Design the tread for the driven wheels of an indoor delivery robot, which turns on the spot many times a day on wood, tile and carpet.

- The hub's rim is aluminium, 122 mm in diameter. It runs from 19 mm outboard of the wheel's middle to 16 mm inboard; a cover of 121.4 mm follows for another 4 mm.
- The axle stands 70 mm above the floor.
- The wheel leaves through an opening 145 mm long that reaches 22 mm outboard and 25 mm inboard of the wheel's middle.
- Each wheel carries up to 196 N, and the motor gives up to 8 N m.
- Crossing a sill from rest needs a friction of about 0.46 if it is 10 mm high, 0.55 at 15 mm and 0.65 at 20 mm.
- Floors may be damp, at room temperature.
- 2,000 are needed a year.

Grip decides the material: natural rubber, solid, so that there is nothing to puncture. From the 122 mm rim to the 140 mm running diameter it is 9 mm thick.

On a dry floor the rubber grips with about 0.6, enough for sills of 10 and 15 mm but not for 20 mm. On a damp one it may grip with only 0.3, and the wheels then spin at all three. Before the robot is used there, a 20 mm sill, and any sill that may be damp, must get a ramp of 1 in 12 on both sides, 120 mm long for each 10 mm of height. The climb then takes 2 × 196 / 12 = 33 N, for which a friction of about 0.2 is enough. The ramps belong to the doorway and not to the wheel, so they are asked of the engineer who plans the robot's installation: across the doorway's full width, and 240 mm long on each side of a 20 mm sill. The tyre needs no change for them.

It is 38 mm wide, which covers the whole rim and 3 mm of the cover and stays inside the opening. The tread is crowned by 2 mm and its shoulders are rounded at 4 mm. A flat tread would scrub across its full width each time the robot turns on the spot; the crown keeps most of the contact near the middle.

The bore is 122.1 mm, which leaves a thin gap for adhesive. At 8 N m the bond carries 131 N over some 13,000 mm² of rim, about 0.01 MPa, so no ribs or grooves are needed to key it. The tyre is pressed in a two-part mould that parts round the crown, where both halves open freely.

The part in build123d (millimetres):

```python
"""Tyre."""

from build123d import *

WHEEL_D = 140
TYRE_W = 38
RIM_D = 122

with BuildPart() as tyre:
    with BuildSketch(Plane.XZ) as tread:
        with BuildLine():
            Polyline((WHEEL_D / 2 - 2, -TYRE_W / 2), (RIM_D / 2 + 0.05, -TYRE_W / 2), (RIM_D / 2 + 0.05, TYRE_W / 2), (WHEEL_D / 2 - 2, TYRE_W / 2))
            ThreePointArc((WHEEL_D / 2 - 2, TYRE_W / 2), (WHEEL_D / 2, 0), (WHEEL_D / 2 - 2, -TYRE_W / 2))
        make_face()
        fillet(tread.vertices().group_by(Axis.X)[-1], 4)
    revolve(axis=Axis.Z)

result = tyre.part
```
